Please design the piece that carries a propeller on top of a motor whose rotor turns anticlockwise, seen from above. The datum is the rotor's flat top, 20 mm across. A 5 mm shaft stands 3 mm proud at its centre. Three M2.5 tapped holes lie round it at radius 6.2, evenly spaced.

The propeller's hub is 15 mm across and 8 high, with a 6 mm bore. A 1.6 mm washer and an M6 nut with 8 mm of thread hold it down. The hub needs a flat seat, with nothing standing up under it. The propeller pulls with 17 N and takes up to 0.31 N m at 6,500 rpm, and its drag must never loosen the nut. Four per aircraft make 240 a year.

Drag holds the propeller back, which turns the nut clockwise against the stud. A right-hand thread therefore tightens in flight.

I turn the piece from 7075-T6 bar, so that seat and stud are cut about one axis, and add the screw holes on the mill. The base is 19 mm across and 7 high. Underneath, a 5.1 mm bore, 3.5 deep, fits over the standing shaft and centres the adapter.

The three screws share the torque: 0.31 / (3 × 0.0062) = 17 N each. Their heads lie in 5 mm counterbores, 3 deep, so the 2.5 mm heads stay below the propeller's seat and 4 mm of metal remains under them.

The stud is 6 mm across and 16 long. Its first 8 mm are plain to fit the propeller's bore, and the M6 thread starts above that.

The part in CadQuery (millimetres):

```python
"""Prop adapter CCW."""

import cadquery as cq

SHAFT_D = 5
SHAFT_PILOT = 3
ADAPTER_D, ADAPTER_H, ADAPTER_SCREW_R, ADAPTER_SEAT, ADAPTER_HOLE, STUD_D, STUD_L = 19, 7, 6.2, 4, (2.7, 5), 6, 16

top = ADAPTER_H + STUD_L  # standard 6 mm propeller seat, M6
adapter = (
    cq.Workplane("XY")
    .circle(ADAPTER_D / 2)
    .extrude(ADAPTER_H)
    .union(cq.Workplane("XY").circle(STUD_D / 2).extrude(top))
    .faces(">Z")
    .chamfer(0.8)
)
adapter = (
    adapter.copyWorkplane(cq.Workplane("XY"))
    .circle((SHAFT_D + 0.1) / 2)
    .cutBlind(SHAFT_PILOT + 0.5)
)
adapter = (
    adapter.copyWorkplane(cq.Workplane("XY", origin=(0, 0, ADAPTER_H)))
    .polarArray(ADAPTER_SCREW_R, 30, 360, 3)
    .cboreHole(ADAPTER_HOLE[0], ADAPTER_HOLE[1], ADAPTER_H - ADAPTER_SEAT)
)

result = adapter
```
